- Holds up the control box that overhangs the rear of a floor scrubber, and with it the handlebar that stands on the box.
- Datum: top edge of the steel rear panel, on its rear face. The panel leans back 6.2° toward the top.
- The box's floor, 1.5 mm steel, lies 19 mm above the datum and runs from 24 to 167 mm behind it.
- Inside the box a 4 mm upright plate brings the handlebar's load down onto the floor, from 25 to 70 mm behind the datum, 20 mm left of the machine's middle.
- Above the panel's edge, keep 8 mm behind the datum: a tipping tank passes there.
- The panel is 2.5 mm thick. On its front face a 4 mm upright rib, also 20 mm left of the middle, runs from 6 mm below the top edge down past this part.
- A folded bracket of 2.5 mm steel, 48 to 112 mm right of the middle, also joins the box's floor to the panel, and keeps the box from twisting.
- Load: 500 N down, 193 mm behind, from a person leaning; plus the 14 kg box, 104 mm behind. Take it all on this part.
- Indoors, splashes. 150 a year.

The folded bracket keeps the box from twisting. That leaves this part a plain bending moment in one upright plane, which a flat plate on edge carries best. I put 4 mm S235 right under the box's inner plate, so the force passes straight through the thin floor instead of bending it.

The moment at the panel is 500 × 0.193 + 137 × 0.104 = 111 N·m. The plate is 55 mm deep there: 4 × 55² / 6 = 2,017 mm³, which gives 55 MPa, and makes a weld long enough on both faces. Toward the rear the moment falls, and the lower edge rises until 8 mm of depth is left, 124 mm behind the panel. The top edge bears on the box's floor over 100 mm.

A step at the upper front corner keeps the plate 12 mm behind the datum, out of the tank's way. It is laser-cut, tumbled because hands reach under the box, welded to floor and panel, and powder-coated with them.

CAD program (CadQuery, mm):

```python
"""Gusset, drawn where it sits in the machine: x to the right from the middle, y forward, z up from the ground. The brief's datum is at y = -26.4, z = 545.6."""

import math
import cadquery as cq

BODY_Z, BODY_REAR_Y = 190, 15
SEAM_REAR = (-25, 556)
PLATE = 4
PANEL_T = 2.5
BOX_Z = 565
GUSSET_X = -18

REAR_LEAN = math.atan2(BODY_REAR_Y - SEAM_REAR[0], SEAM_REAR[1] - BODY_Z)


def behind_panel(z):
    """The y of the rear panel's rear face at height z."""
    return BODY_REAR_Y - (z - BODY_Z) * math.tan(REAR_LEAN) - PANEL_T / math.cos(REAR_LEAN)


result = (
    cq.Workplane("YZ")
    .workplane(offset=GUSSET_X - PLATE)
    .polyline([
        (behind_panel(490), 490),
        (behind_panel(545), 545),
        (-38, 545),
        (-38, BOX_Z),
        (-150, BOX_Z),
        (-150, BOX_Z - 8),
        (-34, 490),
    ])
    .close()
    .extrude(PLATE)
    .edges(cq.selectors.NearestToPointSelector((GUSSET_X - PLATE / 2, -150, BOX_Z - 8)))
    .fillet(3)
    .edges(cq.selectors.NearestToPointSelector((GUSSET_X - PLATE / 2, -34, 490)))
    .fillet(8)
)
```
